A sliding lid on a machine roof bends when it is pushed, and needs stiffeners. The lid is 4 mm steel sheet, 578 mm wide and 800 mm long, and runs in slides along both long sides with 1.5 mm of play upward.

An air cylinder pushes with up to 750 N on an upturned lug at one end, 61 mm above the sheet. That bends the lid along its length, and it must not jam.

Four stiffeners lie lengthwise on top, 110 and 210 mm either side of the middle. Crossbars pass 22.9 mm above the sheet. The first 40 mm next to the lug must stay free. With three lids per line we need 72 a year.

The push makes a moment of 750 N × 61 mm = 46 N m at the lug's end. The bare sheet would bow by M L² / (15.6 E I), almost 3 mm, twice its play in the slides.

A flat bar of 20 × 15 mm, welded on in stitches, cures that. With four bars the section's stiffness grows about thirtyfold, and the bow falls to 0.1 mm. Stitches put in less heat than a full seam, which would warp the thin sheet.

The 15 mm height leaves 7.9 mm under the crossbars. The length is 720 mm, so the bar starts behind the lug's bend and ends 40 mm before the other edge. Mild steel S235 matches the lid for welding and paint. The bar is only sawn to length; it needs no holes.

The model, in build123d:

```python
"""Hatch rib."""

from functools import cache
from build123d import *

X, Y, Z = Vector(1, 0, 0), Vector(0, 1, 0), Vector(0, 0, 1)
HATCH_RIB = (20, 720, 15)


def outline(plane, corners):
    """A polygon; a third number at a corner rounds it."""
    with BuildSketch(plane) as sketch:
        with BuildLine():
            Polyline(*[c[:2] for c in corners], close=True)
        make_face()
        for u, v, radius in (c for c in corners if len(c) == 3):
            fillet(sketch.vertices().sort_by_distance((u, v, 0))[0], radius)
    return sketch.sketch


def prism(axis, corners, span, mode=Mode.ADD):
    """An outline in (y, z), (x, z) or (x, y), extruded over span along the axis."""
    plane, way = {"X": (Plane.YZ.offset(span[0]), X), "Y": (Plane.XZ.offset(-span[0]), Y), "Z": (Plane.XY.offset(span[0]), Z)}[axis]
    extrude(outline(plane, corners), span[1] - span[0], dir=way, mode=mode)


def oblong(length, width, radius=None):
    return [(a * length / 2, b * width / 2, *([radius] if radius else [])) for a, b in ((-1, -1), (1, -1), (1, 1), (-1, 1))]


def plate(size, radius=5):
    prism("Z", oblong(size[0], size[1], radius), (0, size[2]))


@cache
def make_hatch_rib():
    with BuildPart() as rib:
        plate(HATCH_RIB, None)
    return rib.part


result = make_hatch_rib()
```
